The nozzle of a texture spray gun forms the air jet and, pushed forward by a 23 N spring, also plugs the opening through which compound leaves. Openings of 5.6 to 11.1 mm are in a 2 mm plate, each with a 60° countersink 0.8 mm deep in its rear face; the nozzle must pull the smallest true from 1.5 mm off centre. It screws on an air tube with 7 mm of M8 × 1 thread and a 2 mm relief ahead of a shoulder, which lies 10.5 mm behind the plate's rear face when the largest opening is shut. A ring of 14 mm bore is slipped over it afterwards, and a socket spanner reaches it through a 19 mm hole. It may pass 250 L/min of free air at 2.5 bar. The work is wet and gritty, and 6,000 a year are wanted.

One cone does both jobs: at 60° it matches the countersinks, shuts any of them and centres the plate. Its tip is 3.2 mm across, so it enters the smallest seat, 6.5 mm wide, from 1.6 mm off.

The jet is 2.7 mm. Choked flow is about 5.7 mm² × 3.5 bar × 0.2 × 60 = 240 L/min at most, inside the limit. The tip stands in front of the plate at every opening, by 5.6 mm on the largest and 0.9 mm on the smallest, so the jet's mouth stays clear of the compound at rest.

Hexagon bar of 12 mm gives the spanner its flats and still carries a full cone out to the largest seat, 12 mm across. Its corners measure 13.9 mm and pass the 14 mm ring. Free-cutting brass C360 turns cleanly and doesn't rust. The thread is 10.5 mm deep, so the nozzle stops on the tube's shoulder and not on its end.

CAD program (CadQuery, mm):

```python
"""Air nozzle. A pointed cone on a hexagon, which a socket spanner reaches once plate and outlet ring are off.

z runs back along the nozzle's axis. With the largest opening shut, the plate's rear face is at z = -1.5 and the tube's shoulder at z = 9.
"""

from math import cos, radians, tan
import cadquery as cq

DRILL_POINT = tan(radians(31))
M8, M8_PITCH = 8, 1
FACE_X = -1.5
ORIFICES = [11.1, 9.5, 7.9, 7.1, 6.4, 5.6]  # the first is in use
CONE, SEAT_DEPTH = 30, 0.8  # the nozzle's cone centres the orifice and shuts on its countersink
NOZZLE_TIP_D, NOZZLE_BORE, NOZZLE_AF, NOZZLE_END, NOZZLE_TAPPED, NOZZLE_DRILLED = 3.2, 2.7, 12, 9, 10.5, 12
NOZZLE_TIP = FACE_X - SEAT_DEPTH - (ORIFICES[0] - NOZZLE_TIP_D) / 2 / tan(radians(CONE))


def turned(profile):
    """A solid of revolution about z from points (radius, z)."""
    return cq.Workplane("XZ").polyline(profile).close().revolve(360, (0, 0, 0), (0, 1, 0))


def hexagon(af, start, end):
    """A length of hexagon bar along z."""
    return cq.Workplane("XY").workplane(offset=start).polygon(6, af / cos(radians(30))).extrude(end - start)


tip, corner, floor, core = NOZZLE_TIP_D / 2, NOZZLE_AF / 2 + 1, NOZZLE_END - NOZZLE_DRILLED, (M8 - M8_PITCH) / 2
nozzle = turned([
    (NOZZLE_BORE / 2, NOZZLE_TIP),
    (tip, NOZZLE_TIP),
    (corner, NOZZLE_TIP + (corner - tip) / tan(radians(CONE))),
    (corner, NOZZLE_END - 0.7),
    (corner - 1.2, NOZZLE_END),
    (M8 / 2, NOZZLE_END),
    (M8 / 2, NOZZLE_END - NOZZLE_TAPPED),
    (core, NOZZLE_END - NOZZLE_TAPPED),
    (core, floor),
    (NOZZLE_BORE / 2, floor - (core - NOZZLE_BORE / 2) * DRILL_POINT),
]).intersect(hexagon(NOZZLE_AF, NOZZLE_TIP, NOZZLE_END))

result = nozzle
```
